We need the body that holds a 200 g combat robot together, ten a year. Sizes in mm; x from the middle to the robot's left, y rearward from the weapon's axis, z up from the floor.

- Weapon: stays within radius 19 about (y 0, z 22). Its fixed axle, 72 long, must lift out upward. The right end is 6 round; the left is 8 round with two flats 6 apart, which take the motor's torque. An M3 screw through the armour holds each end. A hit presses one end down with 235 N. The motor's three leads, 1.2 thick, run rearward beside the left nose.
- Weapon lock: a 3 mm square pin, pushed in from the right at (y, z) (10.1, 22).
- Side armour on x ±40, ending at y 32.5: M3 at (y, z) (14, 29.5), (14, 14.5), (25, 22); 2 mm pin at (17, 19.5). Each is rammed rearward with 75 N.
- Gearmotors, 10 x 12 section: shafts at (60, 23.5), faces at x ±40.5, two M1.6 threads 9 apart.
- Lid on z 36.5: screws at x ±35.5, y 9.7 and 67.5.
- Battery 38 x 21.5 x 12, cushioned.
- Board, underside z 12.5: M2 at (x, y) (7, 40.8), (35.2, 33), (-5.5, 58.8). A light under it at (20.5, 40.5) shines through the floor.
- Rocker switch, 18.7 wide, standing on the board at (x, y) (0, 66.5).
- Weapon controller, on 16 x 10 foam tape at the front of the bay, centred on x -10.5, z 29.6.

Ten a year and this many interfaces call for one solid ABS print, made floor down.

The noses beside the weapon are 8 mm thick, because they take the hits. Each has a slot open at the top, so the axle drops in and a hit presses it onto the slot's floor: 235 N over 6 x 4 mm is about 10 MPa. The slots lean back by 8 degrees, because upright ones would cut further into the curved nose. Between the screw bosses the noses are pocketed, leaving a 1.4 mm skin and 1.2 mm ribs.

A rib 1 mm proud stands 0.2 mm behind each armour plate and stops it in a crash, so the screws don't take all of it.

The gearmotors slide into sleeves with 0.25 mm of play, which carry the wheels' tilting load. The general floor is only 1 mm thick to save mass, but it is 2 mm under the battery. Heat-set inserts take the M2 and M3 screws that end in the tub. The two front lid screws are 3 mm wood screws and form their own thread.

CAD program (CadQuery, mm):

```python
"""Tub."""

import math

import cadquery as cq

DRUM_Z = 22
WHEEL_Y = 60
WHEEL_D = 47
WHEEL_Z = WHEEL_D / 2
LEAD_IN = 0.3
SIDES = (1, -1)
M1_6_CLEAR, M3_CLEAR = 1.8, 3.4
M2_INSERT, M3_INSERT = (3, 3.5), (4, 5)
PILOT = (2.4, 8.25)  # the front lid screws form their own thread
TUB_HALF = 40
TUB_BOTTOM = 8
TUB_TOP = 36.5
TUB_REAR, TUB_CORNER = 75, 3
STOP_Y, STOP = 32.7, (1, 2.5)  # a rib stands proud behind each cheek and stops it in a blow
NOSE = 11
CHIN = [(-4, TUB_BOTTOM), (-8, 13)]  # the nose is bevelled underneath
GAP_HALF = 32  # the drum's room between the noses
BULKHEAD_Y, BULKHEAD_T = 17.5, 1.6
SWING_R = 20.5  # clears teeth on a circle of 38
FLOOR, WALL, SIDE_WALL = 1, 1.6, 1.2  # wheels and cheeks shield the side walls
FLOOR_Z = TUB_BOTTOM + FLOOR
BAY_FRONT, BAY_REAR, BAY_HALF = SWING_R + BULKHEAD_T, TUB_REAR - WALL, TUB_HALF - SIDE_WALL
SHOULDER_Y = 29  # the side walls are thick up to here
PHASE_NOTCH = (2, 11)
SLOT_DEPTH, SLOT_LEAN, SLOT_PLAY = 4, 8, 0.2  # the axle drops into two slots, which the lid's ears cover
NOSE_POCKET = [(-3.3, 9.5), (25, 9.5), (25, 26), (27.6, 28.6), (27.6, 35), (0, 35), (-6.5, 29.5), (-9.4, 22), (-6.8, 13.8)]
NOSE_SKIN, AXLE_BOSS, INSERT_BOSS, PILOT_BOSS = 1.4, 11, 7.5, (9, 9.5)
CHEEK_SCREWS = [(14, DRUM_Z + 7.5), (14, DRUM_Z - 7.5), (25, DRUM_Z)]
DOWEL_AT = (17, 19.5)
DOWEL_D = 2
DOWEL_HOLE = (2.3, 4.5)  # in the tub; a lying hole prints small, which leaves a push fit
RIB = 1.2
CHEEK_RIBS = (0, 14)
LID_SCREW_X, FRONT_SCREW_Y, REAR_SCREW_Y = 35.5, 9.7, 67.5
DRUM_X = -30.5
BEARING_BORE = 6
STATOR_BORE = 8
AXLE_HALF = GAP_HALF + SLOT_DEPTH
STATOR_PRESS = 0.03
THRUST_D, END_PLAY = 8.2, 0.4  # a boss on the right nose meets the right bearing's inner ring only
LOCK_AT = (10.1, DRUM_Z)
LOCK_W = 3
LOCK_PLAY = 0.3
LOCK_BOSS = 6.8
HUB_NOSE = 4.8
FACE_X = 40.5
GEARBOX_W = 12
GEARBOX_H = 10
GEARBOX_L = 9
FACE_PITCH = 9
BUSH_D, BUSH_L = 3.9, 0.6
SLEEVE_PLAY, SLEEVE_ROOF, SLEEVE_WALL = 0.25, 1.5, 1.2
SLEEVE_Z = WHEEL_Z + SLEEVE_PLAY / 2  # it lies on the sleeve's floor, with one layer of room for the roof to sag
SLEEVE_X = FACE_X - GEARBOX_L - 0.5
FACE_WALL, FACE_PAD = 1.2, 17
FACE_SCREWS = [(WHEEL_Y, WHEEL_Z + way * FACE_PITCH / 2) for way in SIDES]
PACK, PACK_PLAY, PACK_WALL, PACK_RIM = (38, 21.5, 12), 1.1, 1.2, 30
PACK_AT = (PACK[0] / 2 + PACK_PLAY - BAY_HALF, 41.7)
PACK_FLOOR_Z = FLOOR_Z + 1  # the floor is twice as thick under it
PACK_Z = (PACK_FLOOR_Z + TUB_TOP) / 2
PACK_GAP = 12  # the way out for its leads
PACK_END = PACK_AT[0] + PACK[0] / 2
BOARD_Z = 12.5
BOARD_SCREWS = [(7, 40.8), (35.2, 33), (-5.5, 58.8)]
POST_D = 6
BOARD_RESTS, REST_D = [(24.5, 51.3), (36, 51), (0, 69.5)], 3
FLOOR_LIGHT, FLOOR_LIGHT_D = (20.5, 40.5), 4
SWITCH_BODY = (18.7, 6.5, 14)
SWITCH_PLAY, GUIDE_Y, GUIDE_TOP = 0.4, 66, 26
TAPE = (16, 10, 1)
ESC_X = -10.5
ESC_Z = 29.6
UP = (True, True, False)


def seat(body, place, points, d, depth, lead=LEAD_IN):
    """A bore with a lead-in, sunk from each point of a workplane."""
    return body.copyWorkplane(place).pushPoints(points).cskHole(d, d + 2 * lead, 90, depth)


def block(x0, x1, y0, y1, z0, z1):
    """A box between two corners."""
    centre = ((x0 + x1) / 2, (y0 + y1) / 2, (z0 + z1) / 2)
    return cq.Workplane("XY", origin=centre).box(abs(x1 - x0), abs(y1 - y0), abs(z1 - z0))


def outward(side, x, y, z):
    """A place on the robot's left (1) or right (-1), its z pointing out and its y up."""
    return cq.Workplane(cq.Plane(origin=(side * x, y, z), xDir=(0, side, 0), normal=(side, 0, 0)))


def nose_pockets(side):
    """The cells between the bosses of a thick side wall"""
    depth = TUB_HALF - GAP_HALF - NOSE_SKIN
    lean = cq.Location((0, DRUM_Z, 0), (0, 0, 1), -SLOT_LEAN)
    cells = (
        cq.Sketch()
        .polygon([*NOSE_POCKET, NOSE_POCKET[0]])
        .vertices()
        .fillet(2)
        .reset()
        .push([(0, DRUM_Z)])
        .circle(AXLE_BOSS / 2, mode="s")
        .rect(2 * SHOULDER_Y, RIB, mode="s")
        .push([lean * cq.Location((0, TUB_TOP / 2, 0))])
        .rect(BEARING_BORE + 2 * WALL, TUB_TOP, mode="s")
        .push([(y, DRUM_Z) for y in CHEEK_RIBS])
        .rect(RIB, 2 * DRUM_Z, mode="s")
        .push(CHEEK_SCREWS)
        .circle(INSERT_BOSS / 2, mode="s")
        .push([DOWEL_AT])
        .circle(1.25 * DOWEL_D, mode="s")
        .push([(FRONT_SCREW_Y, TUB_TOP - PILOT_BOSS[1] / 2)])
        .rect(*PILOT_BOSS, mode="s")
    )
    if side < 0:
        lock_low = LOCK_AT[1] - LOCK_BOSS / 2 - 1
        cells = cells.push([(CHEEK_RIBS[1] / 2, lock_low + TUB_TOP / 2)]).rect(CHEEK_RIBS[1], TUB_TOP, mode="s")
    return (
        cq.Workplane("YZ", origin=(side * TUB_HALF, 0, 0))
        .placeSketch(cells.reset())
        .extrude(-side * depth)
        .solids()
        .filter(lambda cell: cell.Volume() > 15 * depth)
    )


wall = TUB_HALF - GAP_HALF
tub = (
    cq.Workplane("YZ")
    .polyline([(0, TUB_TOP), (TUB_REAR, TUB_TOP), (TUB_REAR, TUB_BOTTOM), *CHIN])
    .threePointArc((-NOSE, DRUM_Z), (0, TUB_TOP))
    .close()
    .extrude(TUB_HALF, both=True)
    .edges("|Z")
    .edges(">Y")
    .fillet(TUB_CORNER)
)
tub = tub.union(block(-TUB_HALF - STOP[0], TUB_HALF + STOP[0], STOP_Y, STOP_Y + STOP[1], TUB_BOTTOM, TUB_TOP))

# Room for the drum, with a hollow in the bulkhead for its teeth
drum_axis = cq.Workplane("YZ", origin=(0, 0, DRUM_Z))
tub = tub.cut(
    block(-GAP_HALF, GAP_HALF, BULKHEAD_Y - 2 * SWING_R, BULKHEAD_Y, DRUM_Z - SWING_R, DRUM_Z + SWING_R)
).cut(drum_axis.circle(SWING_R).extrude(GAP_HALF, both=True))

# Bay; its front follows the bulkhead's hollow
half = [(GAP_HALF, BAY_FRONT), (GAP_HALF, SHOULDER_Y), (BAY_HALF, SHOULDER_Y), (BAY_HALF, BAY_REAR - 1), (BAY_HALF - 1, BAY_REAR)]
tub = tub.cut(
    cq.Workplane("XY", origin=(0, 0, FLOOR_Z))
    .polyline([*half, *[(-x, y) for x, y in half[::-1]]])
    .close()
    .extrude(TUB_TOP)
)
bay_front = BULKHEAD_Y + BULKHEAD_T
tub = tub.cut(
    block(-GAP_HALF, GAP_HALF, bay_front, bay_front + wall / 2, FLOOR_Z, FLOOR_Z + TUB_TOP).cut(
        cq.Workplane("YZ", origin=(0, 0, DRUM_Z)).circle(BAY_FRONT - 0.1).extrude(TUB_HALF, both=True)
    )
)

# Flat for the weapon controller's tape
tub = tub.union(block(ESC_X - TAPE[0] / 2, ESC_X + TAPE[0] / 2, SWING_R + 0.2, BAY_FRONT, DRUM_Z, ESC_Z))
tub = tub.union(block(ESC_X - TAPE[0] / 2, ESC_X + TAPE[0] / 2, bay_front, BAY_FRONT, ESC_Z, ESC_Z + TAPE[1] / 2 + 0.4))

# Battery pocket
tub = (
    tub.union(
        cq.Workplane("XY", origin=(*PACK_AT, FLOOR_Z)).box(
            PACK[0] + 2 * (PACK_PLAY + PACK_WALL), PACK[1] + 2 * (PACK_PLAY + PACK_WALL), PACK_RIM - FLOOR_Z, centered=UP
        )
    )
    .cut(
        cq.Workplane("XY", origin=(*PACK_AT, PACK_FLOOR_Z)).box(
            PACK[0] + 2 * PACK_PLAY, PACK[1] + 2 * PACK_PLAY, PACK_RIM, centered=UP
        )
    )
    .cut(
        cq.Workplane("XY", origin=(PACK_END, PACK_AT[1], PACK_Z - PACK[2] / 2)).box(
            2 * (PACK_PLAY + PACK_WALL), PACK_GAP, PACK_RIM, centered=UP
        )
    )
)

# Sleeves that hold the gearboxes and shut in their gears, and the pads for their screws
width, height = GEARBOX_H + SLEEVE_PLAY, GEARBOX_W + SLEEVE_PLAY
low, roof = SLEEVE_Z - height / 2 - SLEEVE_ROOF, SLEEVE_Z + height / 2 + SLEEVE_ROOF
pad_x = FACE_X + FACE_WALL
for side in SIDES:
    tub = tub.union(
        block(side * SLEEVE_X, side * BAY_HALF, WHEEL_Y - width / 2 - SLEEVE_WALL, WHEEL_Y + width / 2 + SLEEVE_WALL, FLOOR_Z, roof)
    )
    arch = block(side * SLEEVE_X, side * BAY_HALF, WHEEL_Y - width / 2, WHEEL_Y + width / 2, FLOOR_Z, low)
    tub = tub.cut(arch.edges("|X and >Z").chamfer(SLEEVE_ROOF))
    pad = cq.Solid.makeCone(
        FACE_PAD / 2 + pad_x - TUB_HALF,
        FACE_PAD / 2,
        pad_x - TUB_HALF,
        cq.Vector(side * TUB_HALF, WHEEL_Y, WHEEL_Z),
        cq.Vector(side, 0, 0),
    )
    tub = (
        tub.union(cq.Workplane(obj=pad))
        .copyWorkplane(outward(side, pad_x, WHEEL_Y, WHEEL_Z))
        .pushPoints([(0, 0)])
        .cboreHole(BUSH_D + SLEEVE_PLAY, HUB_NOSE + 0.8, FACE_WALL - BUSH_L, FACE_WALL)
        .copyWorkplane(outward(side, pad_x, 0, 0))
        .pushPoints([(side * y, z) for y, z in FACE_SCREWS])
        .hole(M1_6_CLEAR, FACE_WALL)
    )
    tub = tub.cut(outward(side, SLEEVE_X, WHEEL_Y, SLEEVE_Z).rect(width, height).extrude(FACE_X - SLEEVE_X))
    tub = tub.cut(
        outward(side, SLEEVE_X, WHEEL_Y, SLEEVE_Z)
        .rect(width + 2 * LEAD_IN, height + 2 * LEAD_IN)
        .extrude(LEAD_IN, taper=45)
    )
    # Boss for the rear lid screw, from the sleeve's roof to the rear wall
    tub = tub.union(
        block(side * (LID_SCREW_X - INSERT_BOSS / 2), side * BAY_HALF, REAR_SCREW_Y - INSERT_BOSS / 2, BAY_REAR, roof - 1, TUB_TOP)
    )
    # Guide for the switch
    guide_x = (SWITCH_BODY[0] + SWITCH_PLAY) / 2
    tub = tub.union(block(side * guide_x, side * (guide_x + RIB), GUIDE_Y, BAY_REAR, FLOOR_Z, GUIDE_TOP))

# Posts for the board, and the hole for its lower light
for points, d in ((BOARD_SCREWS, POST_D), (BOARD_RESTS, REST_D)):
    tub = tub.union(
        cq.Workplane("XY", origin=(0, 0, FLOOR_Z)).pushPoints(points).circle(d / 2).extrude(BOARD_Z - FLOOR_Z)
    )
tub = seat(tub, cq.Workplane("XY", origin=(0, 0, BOARD_Z)), BOARD_SCREWS, *M2_INSERT)
tub = tub.cut(cq.Workplane("XY", origin=(*FLOOR_LIGHT, FLOOR_Z)).circle(FLOOR_LIGHT_D / 2).extrude(-FLOOR))

# Lid screws
top = cq.Workplane("XY", origin=(0, 0, TUB_TOP))
tub = seat(tub, top, [(side * LID_SCREW_X, FRONT_SCREW_Y) for side in SIDES], *PILOT)
tub = seat(tub, top, [(side * LID_SCREW_X, REAR_SCREW_Y) for side in SIDES], *M3_INSERT)

# Inserts and dowels for the cheeks, and pockets between them
for side in SIDES:
    cheek = outward(side, TUB_HALF, 0, 0)
    tub = seat(tub, cheek, [(side * y, z) for y, z in CHEEK_SCREWS], *M3_INSERT)
    tub = seat(tub, cheek, [(side * DOWEL_AT[0], DOWEL_AT[1])], *DOWEL_HOLE)
    tub = tub.cut(nose_pockets(side))

# Slots on whose floors the axle's ends bear, and the holes for its screws
thrust = GAP_HALF + DRUM_X - END_PLAY
thrust_boss = cq.Solid.makeCone(
    THRUST_D / 2 + thrust, THRUST_D / 2, thrust, cq.Vector(-GAP_HALF, 0, DRUM_Z), cq.Vector(1, 0, 0)
)
tub = tub.union(cq.Workplane(obj=thrust_boss))
slot_half = (BEARING_BORE + SLOT_PLAY) / 2
for side, end_d in zip(SIDES, (STATOR_BORE + STATOR_PRESS, BEARING_BORE)):
    end_r = (end_d + SLOT_PLAY) / 2
    shoulder = SLOT_PLAY / 2 - math.sqrt(end_r**2 - slot_half**2)
    tub = tub.cut(
        cq.Workplane("YZ", origin=(side * AXLE_HALF, 0, DRUM_Z))
        .transformed(rotate=(0, 0, -SLOT_LEAN))
        .moveTo(-slot_half, TUB_TOP)
        .lineTo(-slot_half, shoulder)
        .threePointArc((0, SLOT_PLAY / 2 - end_r), (slot_half, shoulder))
        .lineTo(slot_half, TUB_TOP)
        .close()
        .extrude(-side * (SLOT_DEPTH + thrust))
    )
    tub = seat(tub, outward(side, TUB_HALF, 0, DRUM_Z), [(0, 0)], M3_CLEAR, wall - SLOT_DEPTH)

# The way for the outrunner's leads on the left, and for the lock on the right
tub = tub.cut(block(GAP_HALF - PHASE_NOTCH[0], GAP_HALF, BULKHEAD_Y, BAY_FRONT, TUB_TOP - PHASE_NOTCH[1], TUB_TOP))
tub = tub.cut(outward(-1, TUB_HALF, *LOCK_AT).rect(LOCK_W + LOCK_PLAY, LOCK_W + LOCK_PLAY).extrude(-wall))

result = tub
```
